- One upright web of a carrier's lengthwise box beam, which also holds the battery switchgear.
- x is from the vehicle's middle, z above the floor.
- A 20 mm deck lies on it at z = 745; 307 mm of its width works with this web. Bulkheads close it at x = ±1,778.
- Worst load: 147.5 kN at x = 0, supported at x = ±1,170.
- Wheel units sweep the space beyond x = ±705 below z = 545. Between them it is free down to z = 300.
- Passing through: 28 mm pipes at x = ±1,170, z = 678, each with a thin cable at z = 640; charging cables at x = -390, z = 675; a 12 mm square switch shaft at x = -507, z = 660.
- Switchgear feet take M6 at z = 660, x = -292, -108, -67, 67, 138 and 362. The isolator takes four M6, ±57 mm about its shaft.
- 20 a year.

Depth is free only between the wheel units, so the lower edge follows the room. It lies at z = 355 out to x = ±600, then slopes up to 550 at ±690, where the corner is rounded. That leaves 5 mm to the swept space.

The shallow part decides the thickness. At x = 690 the moment is 73.75 kN x 0.48 m = 35.4 kN m. A 20 x 195 mm web with its share of deck has a section modulus of about 0.246 million mm³, so it sees 144 MPa. S355 takes that in the plain section. But the inner corner lies just where this tension is greatest, and repeated loads could start a crack in a sharp one, so it has a radius of 20 mm. Even so it about doubles the stress, to 288 MPa. Plate of S355 this thick yields at 345 MPa, and a clean cut edge, of fatigue class 125, bears about 2 million x (125 / 288)³ = 160,000 such loads. The rounding ends at x = ±703, short of the swept space. With a slope out to ±700, it would leave only 3.4 mm of the 5.

The plate is laser-cut. Three 80 mm holes pass pipes and cables with room for a rubber lining; the two for the pipes are centred at z = 660, between pipe and cable. A 24 mm hole clears the square shaft, which is 17 mm over its corners. Ten M6 threads go right through the 20 mm. They are tapped before welding, while the plate still lies flat and open.

The part in build123d (millimetres):

```python
"""Switch web, drawn lying flat: y is the height above the floor, which the brief calls z. The switchgear stands on the face at z = 20."""

from build123d import *

DECK_Z = 765
UNIT_X = 1170
BAY_X = 1790
DECK_T = 20
WEB_T = 20
BULKHEAD_T = 12
UNDER_Z = DECK_Z - DECK_T
BAY_END = BAY_X - BULKHEAD_T
WEB_Z, BELLY_Z, BELLY_X, BELLY_RUN, BELLY_R = 550, 355, 600, 90, 20  # BELLY_R rounds the inner corners, where the tension is greatest
WAY_D = 80
HOSE_WAY_Z, CHARGE_WAY, SHAFT_WAY_D = 660, (-390, 675), 24
SWITCH_Z = 660
ISOLATOR_X = -507
EAR = 12
SWITCHGEAR = {  # length, width and height; x; sockets: along, up, diameter
    "Main fuse": ((160, 70, 55), -200, [(-45, 0, 24), (45, 0, 24)]),
    "Charge contactor": ((110, 100, 70), 0, [(-25, 32, 30), (25, 32, 30), (35, 0, 10)]),
    "Battery manager": ((200, 100, 55), 250, [*[(24 * k - 36, -32, 14) for k in range(4)], (-70, 0, 24), (70, 0, 24), (0, 0, 14), (0, 32, 10), (-30, 0, 12), (40, 32, 12)]),
}
ISOLATOR_SCREWS = [(x, y) for x in (-57, 57) for y in (-57, 57)]
DOWN = (Align.CENTER, Align.CENTER, Align.MAX)


def around(centre, points):
    return [(centre[0] + x, centre[1] + y) for x, y in points]


def both(x, y):
    return [(-x, y), (x, y)]


SWITCH_THREADS = [p for size, x, _ in SWITCHGEAR.values() for p in around((x, SWITCH_Z), both(size[0] / 2 + EAR, 0))] + around((ISOLATOR_X, SWITCH_Z), ISOLATOR_SCREWS)


def level(z, up=True):
    """A plane at height z that looks up, or down with y reversed."""
    return Plane((0, 0, z), (1, 0, 0), (0, 0, 1 if up else -1))


def holes(plane, points, diameter, depth, mouth=0):
    """Holes from a face inward; mouth is the diameter of a 90 degree countersink or lead-in."""
    with Locations(plane), Locations(*points):
        Cylinder(diameter / 2, depth, align=DOWN, mode=Mode.SUBTRACT)
        if mouth:
            Cone(diameter / 2, mouth / 2, (mouth - diameter) / 2, align=DOWN, mode=Mode.SUBTRACT)


def make_beam_web():
    edge = [(BELLY_X, BELLY_Z), (BELLY_X + BELLY_RUN, WEB_Z), (BAY_END, WEB_Z), (BAY_END, UNDER_Z)]
    with BuildPart() as web:
        with BuildSketch() as outline:
            Polygon(*edge, *[(-x, z) for x, z in reversed(edge)], align=None)
            fillet([v for v in outline.vertices() if abs(v.Y - WEB_Z) < 1 and abs(v.X) < BAY_END - 1], BELLY_R)
            with Locations(*both(UNIT_X, HOSE_WAY_Z), CHARGE_WAY):
                Circle(WAY_D / 2, mode=Mode.SUBTRACT)
            with Locations((ISOLATOR_X, SWITCH_Z)):
                Circle(SHAFT_WAY_D / 2, mode=Mode.SUBTRACT)
        extrude(amount=WEB_T)
    return web.part


with BuildPart() as web:
    add(make_beam_web())
    holes(level(WEB_T), SWITCH_THREADS, 6, WEB_T)

result = web.part
```
